Please design the lid over the battery of a toy robot. It sits on the back like a small pack. We make 100,000 robots a year.

Measure depth backwards from the torso's seam plane, and the rest from the middle of the battery bay. The bay's rim is 56.4 × 38.4 mm outside and ends at depth 42 mm. Two screw bosses end at 41.5 mm, 30.8 mm left and right of the middle. The torso's skin is curved and reaches about 40 mm at most. Two armhole bands stand 0.7 mm proud of it and pass just outside the bay's upper corners.

The cell's back face lies at 43.3 mm. A foam pad on it, 38 × 24 mm and 3 mm thick, should be squeezed to 2.1 mm.

Toy rules ask that the lid opens only with a tool and that its screws stay with it. The screws have a 2.6 mm thread, a 4.9 mm head and a 1.9 mm neck. A 4.5 mm clip, 0.5 mm thick, rides on the neck under the lid and lies on the boss.

The foam sets the depth: 43.3 + 2.1 = 45.4 mm to the inner face. With a 1.6 mm wall the outside comes to 47 mm, about 7 mm proud of the back, so the lid reads as a pack.

I make it a tray of 71 × 44 mm in ABS, wide enough to take in both screws and clear the bay's rim. The outer edge is rounded by 3.2 mm because children carry the robot by its back.

The lid rests only at its two screws, on the clips and on the bay's rim beside them. Its edge follows the curved torso but stays 1 mm off it, and 0.3 mm off the raised armhole bands, so that the skin doesn't hold it up before the screws are tight. Lid and torso may each come out 0.1 mm off size, which takes up to 0.2 mm of that gap and leaves 0.1 mm. With the edge only 0.8 mm off the skin, the gap at the bands would be 0.1 mm, and they could touch there first. Each screw stands in a 5.5 mm well with a 1.5 mm floor. The 2.8 mm hole lets the thread through and stops the 4.5 mm clip, which keeps the screw captive.

It is injection moulded, with a parting line that steps along the curved rim.

The model, in FreeCAD:

```python
"""Cell cover. The dark pack on the back.
y is the depth behind the torso's seam plane, and z points up; the middle of the battery bay lies at x = 0, z = 182."""

import math
import FreeCAD as App
import Part
from FreeCAD import Vector

THIN = 1.5
DRAFT = 1.0
BIG_D, BIG_WELL = 2.6, 5.5
DECK_Z = 241.8
TORSO = [(123.5, 5, 5, 5), (126, 14, 14, 14), (134, 27.5, 27.5, 27), (148, 40, 38.5, 35), (165, 45.5, 43, 39), (185, 45, 44.5, 40), (205, 41, 42, 39), (225, 37, 37, 36), (237, 34, 33, 33), (DECK_Z, 30.5, 30, 30)]
CELL_Z = 182
BAY_RIM = 42
COVER, COVER_TOP, COVER_SCREW_X = (71, 44), 47, 30.8
CORNER = 6


def sin(a):
    return math.sin(math.radians(a))


def cos(a):
    return math.cos(math.radians(a))


def tan(a):
    return math.tan(math.radians(a))


def running(steps):
    """The running totals of the steps, from 0."""
    run = [0]
    for step in steps:
        run.append(run[-1] + step)
    return run


def bisect(values, x):
    """How many of the rising values are not above x."""
    return sum(v <= x for v in values)


def outline(y, grow=0.0):
    """The cover's rounded outline at depth y, moved outward by grow."""
    arcs = []
    for a, sx, sz in ((0, 1, 1), (90, -1, 1), (180, -1, -1), (270, 1, -1)):
        centre = Vector(sx * (COVER[0] / 2 - CORNER), y, CELL_Z + sz * (COVER[1] / 2 - CORNER))
        arcs.append([centre + Vector(cos(t), 0, sin(t)) * (CORNER + grow) for t in (a, a + 45, a + 90)])
    edges = []
    for k, arc in enumerate(arcs):
        edges.append(Part.Arc(*arc).toShape())
        edges.append(Part.makeLine(arc[2], arcs[(k + 1) % 4][0]))
    return Part.Wire(edges)


def prism(start, end, grow=0.0):
    """The outline drawn from depth start to depth end, narrowing by the draft."""
    return Part.makeLoft([outline(y, grow - abs(y - start) * tan(DRAFT)) for y in (start, end)], True, True)


def fillet_top(solid, y, r):
    """Round the edges of the flat face at depth y."""
    return solid.makeFillet(r, [e for e in solid.Edges if abs(e.CenterOfMass.y - y) < 1e-3])


def post(x, d, start, end):
    """A round post or hole, d across at depth start, widening by the draft toward depth end."""
    length = end - start
    return Part.makeCone(d / 2, d / 2 + length * tan(DRAFT), length, Vector(x, start, CELL_Z), Vector(0, 1, 0))


def flowing(rows, count):
    """Rows at even steps, on curves that pass through the given ones and never overshoot them."""
    steps = [math.hypot(b[0] - a[0], max(abs(v - u) for u, v in zip(a[1:], b[1:]))) for a, b in zip(rows, rows[1:])]
    rates = [[(v - u) / h for u, v in zip(a, b)] for a, b, h in zip(rows, rows[1:], steps)]
    slopes = [rates[0], *([2 * p * q / (p + q) if p * q > 0 else 0 for p, q in zip(a, b)] for a, b in zip(rates, rates[1:])), rates[-1]]
    run, out = running(steps), []
    for i in range(count):
        s = i * run[-1] / (count - 1)
        k = min(bisect(run, s) - 1, len(steps) - 1)
        t, h = (s - run[k]) / steps[k], steps[k]
        out.append([(1 + 2 * t) * (1 - t) ** 2 * a + t * (1 - t) ** 2 * h * p + t * t * (3 - 2 * t) * b + t * t * (t - 1) * h * q for a, b, p, q in zip(rows[k], rows[k + 1], slopes[k], slopes[k + 1])])
    return out


def inside(rows, wall):
    """The rows that lie one wall inside the given ones (outside, if wall is negative)."""
    fine = flowing(rows, 300)
    levels = [r[0] for r in fine]

    def size(z, i):
        k = min(max(bisect(levels, z) - 1, 0), len(fine) - 2)
        t = min(max((z - levels[k]) / (levels[k + 1] - levels[k]), 0), 1)
        return fine[k][i] + (fine[k + 1][i] - fine[k][i]) * t

    out, pick = [], min if wall > 0 else max
    for level in levels[::13]:
        z = levels[0] + wall + (level - levels[0]) * (1 - 2 * wall / (levels[-1] - levels[0]))
        out.append((z, *(s * pick(s * size(z + wall * sin(a), i) - wall * cos(a) for a in range(-90, 91, 3)) for i, s in ((1, -1), (2, 1), (3, 1)))))
    return [r for r in out if r[2] - r[1] > 3 and r[3] > 1]


def spline(points, first, last):
    """A cubic spline through the points at parameters 0, 1, 2..., with the given derivatives at its ends."""
    end = len(points) - 1
    slopes = [first, *((points[k + 1] - points[k - 1]) * 0.5 for k in range(1, end)), last]
    for _ in range(40):
        for k in range(1, end):
            slopes[k] = ((points[k + 1] - points[k - 1]) * 3 - slopes[k - 1] - slopes[k + 1]) * 0.25
    poles = [points[0], points[0] + first * (1 / 3)]
    poles += [points[k] * 2 - points[k + 1] + (slopes[k] * 2 + slopes[k + 1]) * (1 / 3) for k in range(1, end)]
    poles += [points[end] - last * (1 / 3), points[end]]
    curve = Part.BSplineCurve()
    curve.buildFromPolesMultsKnots(poles, [4] + [1] * (end - 1) + [4], [float(k) for k in range(end + 1)], False, 3)
    return curve.toShape()


def hull(rows, full, wall=0.0):
    """The rear half of a sculpted body, lofted along z through rows (z, from, to, height over the parting plane).
    full: 2 gives ellipses, 4 nearly square sections. The half reaches a little past the parting, and has draft all round."""
    rows = flowing(inside(rows, wall) if wall else rows, 26)
    past, middle, reach = 1 + wall / 4, (rows[0][0] + rows[-1][0]) / 2, (rows[-1][0] - rows[0][0]) / 2
    wires = []
    for z, u0, u1, high in rows:
        half, high = (u1 - u0) / 2, high + past
        lean = min(tan(DRAFT) * high, half / 2)

        def spot(u, h):
            return Vector((u0 + u1) / 2 + u, h - past, z - (z - middle) / reach * (h - past) * tan(DRAFT))

        rise = [abs(sin(k / 2)) ** (2 / full) if 0 < k < 360 else 0 for k in range(361)]
        fine = [spot((half - lean * r) * math.copysign(abs(cos(k / 2)) ** (2 / full), cos(k / 2)), high * r) for k, r in enumerate(rise)]
        run = running((b - a).Length for a, b in zip(fine, fine[1:]))
        points = [fine[0]]
        for k in range(1, 12):
            s = run[-1] * k / 12
            i = bisect(run, s) - 1
            points.append(fine[i] + (fine[i + 1] - fine[i]) * ((s - run[i]) / (run[i + 1] - run[i])))
        points.append(fine[-1])
        ways = []
        for way in (1, -1):
            direction = spot(-lean, way * high) - spot(0, 0)
            ways.append(direction * (run[-1] / 12 / direction.Length))
        wires.append(Part.Wire([spline(points, *ways), Part.makeLine(fine[-1], fine[0])]))
    return Part.makeLoft(wires, True, False, False, 8)


COVER_SPOTS = (COVER_SCREW_X, -COVER_SCREW_X)

torso_hull = hull([(z, -half, half, back) for z, half, _, back in TORSO], 2.7, -1)

cover = fillet_top(prism(20, COVER_TOP), COVER_TOP, 3.2)

room = fillet_top(prism(19, COVER_TOP - 1.6, grow=-THIN), COVER_TOP - 1.6, 1.7)
for x in COVER_SPOTS:
    room = room.cut(post(x, BIG_WELL + 2.6, BAY_RIM, COVER_TOP))
cover = cover.cut(room)

cover = cover.cut(torso_hull)  # leaves 0.3 at the armhole bands, which stand 0.7 proud
for x in COVER_SPOTS:
    cover = cover.cut(post(x, BIG_WELL, BAY_RIM + THIN, 50))
    cover = cover.cut(Part.makeCylinder((BIG_D + 0.2) / 2, 50 - (BAY_RIM - 0.5), Vector(x, BAY_RIM - 0.5, CELL_Z), Vector(0, 1, 0)))

result = cover.removeSplitter()
Part.show(result)
```
